Design the moving table of a ball screw slide, 1,500 a year, at most 55 mm long and 90 mm wide, with the screw's axis and the table's middle as datum. Below it are two guide blocks, 27 x 45.4 mm, centred ±25 mm across with tops 12.5 mm under the axis, each with four M3 threads 3.5 mm deep on a 20 mm square; they run on rails 12 mm wide with tops 17.5 mm under the axis, and just above the rail the heads of their end screws stand out 1.1 mm at each end; on the axis is a ball nut with a 22 x 27 mm barrel and, toward the tail, a 42 x 8 mm flange cut to 24 mm high, with M4 screws ±14.8 mm across and ±6.1 mm high and a grease inlet 18 mm to one side, and the screw must centre this nut before it is tightened. The top is 15 mm above the axis, takes 20 kg on four M5 screws, 40 x 60 mm, and nothing may stand above it; one side takes a switch flag on two M3 screws 32 mm apart and an M6 grease nipple, and a stall pushes with 1.8 kN.

Guides, nut and table meet in this one piece, so I mill it from solid 6061, 50 x 80 x 33.5 mm. One tool cuts both guide seats at one height, because a step between them would twist the blocks.

The nut's bore is 22.5 mm, which gives 0.25 mm of float each way for the screw to centre it. It cannot grow: only 0.55 mm separates it from the inner guide-screw counterbores, and the nut never bears on that wall. The flange seats 5.5 mm inside the tail face, in a room open below with a 2.5 mm roof. A stall pulls 450 N on each M4 screw, about 51 MPa.

Guide screws go in from above through 24.5 mm deep counterbores, so their heads sit on 3 mm of metal and M3 x 6 screws enter the blocks by 3 mm. A 3.5 mm duct, slanted 18 degrees to pass between those screws, joins the nipple to the flange's inlet.

The part in CadQuery (millimetres):

```python
"""Carriage."""

from math import cos, radians, sin, tan
import cadquery as cq

WIDTH = 80
AXIS_Z = 45
EDGE = 0.3  # broken edges and the mouths of small holes
LEAD_IN = 0.5  # mouths of bores
CORNER_R = 0.6
PITCH = {1.6: 0.35, 2: 0.4, 3: 0.5, 4: 0.7, 5: 0.8, 6: 1.0}  # ISO metric coarse
CLEARANCE = {3: 3.4, 4: 4.5, 5: 5.5}
DRILL_POINT = 140
BASE_H = 20
SEAT_DEPTH = 0.5
NUT_D = 22
NUT_CIRCLE = 32
NUT_HOLE_ANGLE = 22.5
NUT_THREAD = 4
FEED_Y = -18
NUT_HOLES = [(i * NUT_CIRCLE / 2 * cos(radians(NUT_HOLE_ANGLE)), j * NUT_CIRCLE / 2 * sin(radians(NUT_HOLE_ANGLE))) for i in (-1, 1) for j in (-1, 1)]
RAIL_Y = 25
RAIL_Z = BASE_H - SEAT_DEPTH
GUIDE_THREAD = 3
GUIDE_H = 13
GUIDE_HOLES = 20
CARRIAGE_L, TABLE_Z, SKIRT_Z = 50, 60 - AXIS_Z, 26.5 - AXIS_Z
POCKET_Z = RAIL_Z + GUIDE_H - AXIS_Z
POCKET_L, POCKET_W, POCKET_R = 46.4, 27.3, 1.6
RAIL_NOTCH_W, RAIL_NOTCH_Z = 14, POCKET_Z + 1.5
GUIDE_CBORE_D, GUIDE_SEAT_Z = 6.4, POCKET_Z + 3
GUIDE_SCREWS = [(i * GUIDE_HOLES / 2, side * RAIL_Y + j * GUIDE_HOLES / 2) for side in (-1, 1) for i in (-1, 1) for j in (-1, 1)]
TABLE_HOLES, TABLE_THREAD, TABLE_TAPPED = (40, 60), 5, 8
FLAG_PITCH, FLAG_Z, FLAG_THREAD, FLAG_TAPPED = 32, 8, 3, 5
PORT_X, PORT_THREAD, PORT_TAPPED, PORT_DRILLED = -18.5, 6, 7, 12.5  # greasing port, blind
DUCT_D, DUCT_L, DUCT_ANGLE = 3.5, 39, 18  # from the nut's seat to the port, between the guide screws
DUCT_WAY = (-cos(radians(DUCT_ANGLE)), -sin(radians(DUCT_ANGLE)), 0)
MOUTH_D, MOUTH_L = 24, 11
NUT_SEAT_X, FLANGE_ROOM_W, FLANGE_ROOM_TOP, FLANGE_ROOM_R = 19.5, 43, 12.5, 4.5
NUT_ROOM_D = NUT_D + 0.5  # the screw centres the nut before it is tightened, which takes up the guides' tolerances


def turned(outline):
    """A solid of revolution about z from (radius, z) points."""
    return cq.Workplane("XZ").polyline(outline).close().revolve(360, (0, 0, 0), (0, 1, 0))


def tap_drill(size):
    return round(size - PITCH[size], 1)


def drill_tip(d):
    return d / 2 / tan(radians(DRILL_POINT / 2))


def drilled_depth(size, tapped):
    return tapped + 3 * PITCH[size]


def plain_hole(d, depth, mouth=EDGE):
    """What a hole takes away, from z = 0 down, with its chamfer."""
    return turned([(0, 0), (d / 2 + mouth, 0), (d / 2, -mouth), (d / 2, -depth), (0, -depth)])


def blind_hole(d, depth, drill, drilled):
    """A tapped or reamed hole, and the drilled one that runs on below it."""
    return turned([(0, 0), (d / 2 + EDGE, 0), (d / 2, -EDGE), (d / 2, -depth), (drill / 2, -depth), (drill / 2, -drilled), (0, -drilled - drill_tip(drill))])


def tapped_hole(size, depth):
    return blind_hole(size, depth, tap_drill(size), drilled_depth(size, depth))


def drilled_hole(d, depth):
    """It starts above z = 0, so that it may enter a face on a slant."""
    return turned([(0, d), (d / 2, d), (d / 2, -depth), (0, -depth - drill_tip(d))])


def counterbored_hole(d, depth, cbore_d, cbore_depth):
    return turned([(0, 0), (cbore_d / 2 + EDGE, 0), (cbore_d / 2, -EDGE), (cbore_d / 2, -cbore_depth), (d / 2, -cbore_depth), (d / 2, -depth), (0, -depth)])


def facing(x, way):
    """The workplane across the stage at x that looks along way (1 or -1); its second coordinate is the height."""
    return cq.Workplane(cq.Plane(origin=(x, 0, 0), xDir=(0, way, 0), normal=(way, 0, 0)))


def placed(hole, places):
    """The hole at each point of a workplane."""
    return places.eachpoint(lambda loc: hole.val().moved(loc), True)


motor_face, nut_seat = facing(-CARRIAGE_L / 2, -1), facing(NUT_SEAT_X, 1)
near_side = cq.Workplane("XZ", origin=(0, -WIDTH / 2, 0))
table = cq.Workplane("XY", origin=(0, 0, TABLE_Z))
skirt = cq.Workplane("XY", origin=(0, 0, SKIRT_Z))

carriage = (
    cq.Workplane("XY", origin=(0, 0, SKIRT_Z))
    .box(CARRIAGE_L, WIDTH, TABLE_Z - SKIRT_Z, centered=(True, True, False))
    .edges("|Z")
    .fillet(CORNER_R)
    .faces(">Z")
    .edges()
    .chamfer(EDGE)
)

# Pockets for two MGN12H blocks
pockets = (
    skirt.pushPoints([(0, RAIL_Y), (0, -RAIL_Y)])
    .rect(POCKET_L, POCKET_W)
    .extrude(POCKET_Z - SKIRT_Z)
    .edges("|Z")
    .fillet(POCKET_R)
)
carriage = carriage.cut(pockets)

# Notches over the rails, which leave two pads in each pocket
notches = (
    cq.Workplane("XY", origin=(0, 0, SKIRT_Z))
    .pushPoints([(0, RAIL_Y), (0, -RAIL_Y)])
    .rect(CARRIAGE_L, RAIL_NOTCH_W)
    .extrude(RAIL_NOTCH_Z - SKIRT_Z)
)
carriage = carriage.cut(notches)

# Room for the nut's flange, open below
flange_room = (
    cq.Workplane("YZ", origin=(NUT_SEAT_X, 0, FLANGE_ROOM_TOP - WIDTH / 2))
    .rect(FLANGE_ROOM_W, WIDTH)
    .extrude(CARRIAGE_L / 2 - NUT_SEAT_X)
    .edges("|X")
    .fillet(FLANGE_ROOM_R)
)
carriage = (
    carriage.cut(flange_room)
    .cut(placed(plain_hole(NUT_ROOM_D, CARRIAGE_L, LEAD_IN), nut_seat))  # clears the 22 barrel of an SFU1204-3 nut
    .cut(placed(plain_hole(NUT_THREAD, NUT_SEAT_X - GUIDE_HOLES / 2), nut_seat.pushPoints(NUT_HOLES)))  # tapped through into the counterbores
    .cut(placed(plain_hole(MOUTH_D, MOUTH_L), motor_face))
)

guide_hole = counterbored_hole(CLEARANCE[GUIDE_THREAD], TABLE_Z - POCKET_Z, GUIDE_CBORE_D, TABLE_Z - GUIDE_SEAT_Z)
carriage = (
    carriage.cut(placed(guide_hole, table.pushPoints(GUIDE_SCREWS)))
    .cut(placed(tapped_hole(TABLE_THREAD, TABLE_TAPPED), table.rarray(*TABLE_HOLES, 2, 2)))
)

flag_holes = near_side.pushPoints([(-FLAG_PITCH / 2, FLAG_Z), (FLAG_PITCH / 2, FLAG_Z)])
port = blind_hole(PORT_THREAD, PORT_TAPPED, tap_drill(PORT_THREAD), PORT_DRILLED)
carriage = (
    carriage.cut(placed(tapped_hole(FLAG_THREAD, FLAG_TAPPED), flag_holes))
    .cut(placed(port, near_side.pushPoints([(PORT_X, 0)])))
)

# grease duct; the nut's flange closes over it
duct_mouth = cq.Workplane(cq.Plane(origin=(NUT_SEAT_X, FEED_Y, 0), xDir=(0, 0, 1), normal=cq.Vector(*DUCT_WAY) * -1))
carriage = carriage.cut(placed(drilled_hole(DUCT_D, DUCT_L), duct_mouth))

result = carriage
```
